A gearmotor hangs on a conveyor's drive shaft, and this part passes its reaction torque, 330 N m at the motor's peak, to an arm that presses on a spring and a stop. The gearbox offers a flat boss of 156 mm diameter with four M12 threads on a 130 mm circle about the shaft, one of them in line with the arm; a 65 mm hollow shaft stands 4 mm out of the boss. The arm lies in the plane just behind the boss's face, starts 177 mm from the shaft's axis and is held by two M10 bolts 192 mm out, 57 mm either side of its line; the spring holds it 447 mm out and 28 mm behind that face. 400 are made a year, for a dry hall.

Boss and arm share one plane, so a flat plate joins them without a bend or a spacer. It is laser-cut from 6.35 mm S235 and zinc-plated.

It is 156 mm wide, like the boss, and rounded at that end. An 80 mm hole leaves 7.5 mm round the hollow shaft. Four 13.5 mm holes take the gearbox bolts, and two 11 mm holes take the arm's. Four more 11 mm holes lie between the gearbox bolts. The plate runs on to 239 mm from the axis, so it backs the arm over 62 mm.

At peak torque the spring pushes with 330 N m / 0.447 m = 740 N. The plate is weakest on edge across the large hole and two gearbox bolts, at 12,960 mm³, where even the whole 330 N m gives 25 N/mm². The push is also 31 mm off the plate's mid-plane and twists it with 23 N m, about 13 N/mm² where the arm's bolt holes narrow it. Both are far below the yield of S235.

CAD program (build123d, mm):

```python
"""Torque plate."""

from math import acos, sin, tan
from build123d import *

PLATE_6 = 6.35
CLEAR = {6: 6.6, 8: 9, 10: 11, 12: 13.5, 14: 14.5, 16: 18}
GEARBOX_X = -405
GEARBOX_FACE = 80
GEARBOX_BOLT_R = 65
TORQUE_X = GEARBOX_X + GEARBOX_FACE
TORQUE_PLATE_W = 156
TORQUE_BOLT_Y = (-192, -221)
TORQUE_BOLT_Z = 57
TORQUE_PLATE_HOLE = 80
X, Y, Z = Vector(1, 0, 0), Vector(0, 1, 0), Vector(0, 0, 1)
SIDES = (-1, 1)
UP = (Align.CENTER, Align.CENTER, Align.MIN)
CUT = Mode.SUBTRACT


def facing(point, way):
    """A place whose z points that way: a screw's head, a nut's free face."""
    way = Vector(way)
    return Plane(point, x_dir=X if abs(way.X) < 1e-9 else Z.cross(way), z_dir=way).location


def within(frame, places):
    return [frame * p for p in places]


GEARBOX_BOLTS = [Rot(90 * k, 0, 0) * facing((TORQUE_X + PLATE_6, GEARBOX_BOLT_R, 0), X) for k in range(4)]
TORQUE_BOLTS = [facing((TORQUE_X - PLATE_6, TORQUE_BOLT_Y[0], s * TORQUE_BOLT_Z), -X) for s in SIDES]


def outline(points):
    """A face through corners (u, v) or rounded corners (u, v, radius)."""
    corners, runs = [Vector(*p[:2]) for p in points], []
    for k, p in enumerate(points):
        here = corners[k]
        if len(p) == 2:
            runs.append([here])
            continue
        back, on = (corners[k - 1] - here).normalized(), (corners[(k + 1) % len(points)] - here).normalized()
        half = acos(back.dot(on)) / 2
        runs.append([here + back * (p[2] / tan(half)), here + (back + on).normalized() * (p[2] / sin(half) - p[2]), here + on * (p[2] / tan(half))])
    edges = []
    for run, following in zip(runs, runs[1:] + runs[:1]):
        if len(run) == 3:
            edges.append(Edge.make_three_point_arc(*run))
        if (run[-1] - following[0]).length > 1e-6:
            edges.append(Edge.make_line(run[-1], following[0]))
    return Face(Wire(edges))


def prism(axis, points, start, end, mode=Mode.ADD):
    """Extrudes an outline along an axis; it is given in (y, z) for "x", (x, z) for "y" and (x, y) for "z"."""
    plane, way = {"x": (Plane.YZ, X), "y": (Plane.XZ, Y), "z": (Plane.XY, Z)}[axis]
    extrude(Pos(way * start) * (plane * outline(points)), abs(end - start), dir=way * (end - start), mode=mode)


def boss(places, d, height, mode=Mode.ADD):
    with Locations(*places):
        Cylinder(d / 2, height, align=UP, mode=mode)


def drill(places, d, depth=20):
    """Holes under the heads of screws."""
    boss([p * Pos(0, 0, -depth) for p in places], d, depth + 1, CUT)


half = TORQUE_PLATE_W / 2
with BuildPart() as p:
    prism("x", [(TORQUE_BOLT_Y[1] - 18, -half, 5), (half + 4, -half, half), (half + 4, half, half), (TORQUE_BOLT_Y[1] - 18, half, 5)], 0, PLATE_6)
    drill([facing((PLATE_6, 0, 0), X)], TORQUE_PLATE_HOLE)
    drill(within(Pos(-TORQUE_X, 0, 0), GEARBOX_BOLTS), CLEAR[12])
    drill(within(Pos(-TORQUE_X, 0, 0), TORQUE_BOLTS + within(Rot(45, 0, 0), GEARBOX_BOLTS)), CLEAR[10])

result = p.part
```
